A 50 mm speaker is clamped behind the grille of a singing toy. Something must seal its rim against the shell and keep it from buzzing.
- The speaker's flat rim is 50 mm outside and 44 mm inside. The cone moves within that.
- The seat in the shell is a flat-bottomed recess, 50.3 mm across, with a 45 mm opening to the grille.
- With the clamp screwed down, rim and seat are 2 mm apart. The moulded parts may shift that by 0.3 mm either way.
- It is laid in by hand before the speaker.
- 100,000 a year, as cheap as possible.

The gap varies between 1.7 and 2.3 mm, so a hard ring would either rattle or strain the clamp. A soft foam ring 3 mm thick is squeezed by a third at the nominal gap, and still by 23% at the widest. At the narrowest it is 43%, which foam takes without pushing the speaker's rim out of shape.

The ring copies the rim, 50 mm outside and 44 mm inside. It seals over nearly all of the rim's width and stays out of the way of the cone. The recess centres it, so it needs no glue to be placed.

A plain flat ring can be cut from foam strip on a steel-rule die in one stroke, which is about the cheapest way to make it.

CAD program (OpenSCAD, mm):

```openscad
// Speaker gasket. Seals the rim, keeps it from buzzing and takes up the mouldings' tolerance.

$fn = 96;

SPEAKER_D = 50;
GASKET_T = 3;
GASKET_BORE = 44;

eps = 0.01;

difference() {
    cylinder(d = SPEAKER_D, h = GASKET_T);
    translate([0, 0, -eps])
        cylinder(d = GASKET_BORE, h = GASKET_T + 2 * eps);
}
```
